In a small servo, two gears run on one hardened pin that stands in the aluminium deck of the case. We need the piece that anchors the pin's lower end.

Datum is the floor of the deck's round seat. The seat is 9.0 mm in diameter, with a 0.3 mm chamfer at its mouth, and the deck's surface lies 4.0 mm above its floor. The pin is 3.0 mm in diameter and also stands on the floor. The lowest gear has a 3.03 mm bore and must run on a wear-resistant face 4.3 mm above the floor, clear of the deck.

At stall the gears bend the pin with about 2.5 N m where it leaves its anchor, in either direction. Neither the pin nor its anchor may work loose. The gear room is greased. Yearly need: 1,500.

Pressed straight into the deck, a 3 mm pin gripped over 4 mm would load the aluminium edge with about 6 × 2,500 / (3 × 4²) = 310 MPa, above the yield of 6061-T6, about 275 MPa. A steel bush 9 mm across, gripped over 3.4 mm, brings this down to about 6 × 2,500 / (9 × 3.4²) = 144 MPa.

It is turned from 42CrMo4 bar, bought at about 30 HRC, so it needs no heat treatment afterwards. Outside and bore are cut in one holding, which keeps the pin square and central.

The outside is 9.03 mm for a press fit in the seat, and the bore is reamed to 2.99 mm for the pin. A length of 4.3 mm puts the top 0.3 mm above the deck, where it serves as the gear's thrust face. Chamfers of 0.3 mm outside and 0.2 mm in the bore start both presses straight.

CAD program (OpenSCAD, mm):

```openscad
// Deck bush.

$fn = 96;

LEAD_IN = 0.3;
EDGE_BREAK = 0.2;
PIN_SEAT = 2.99;
BUSH_PRESS = 0.03;
DECK_BUSH_D = 9;
DECK_BUSH_L = 4.3;  // clamps the pin, which then bends at 610 MPa when the servo lifts its rated load and 930 at stall

module bush() {
    outer_r = (DECK_BUSH_D + BUSH_PRESS) / 2;
    bore_r = PIN_SEAT / 2;

    rotate_extrude()
        polygon([
            [bore_r + EDGE_BREAK, 0],
            [outer_r - LEAD_IN, 0],
            [outer_r, LEAD_IN],
            [outer_r, DECK_BUSH_L - LEAD_IN],
            [outer_r - LEAD_IN, DECK_BUSH_L],
            [bore_r + EDGE_BREAK, DECK_BUSH_L],
            [bore_r, DECK_BUSH_L - EDGE_BREAK],
            [bore_r, EDGE_BREAK]
        ]);
}

bush();
```
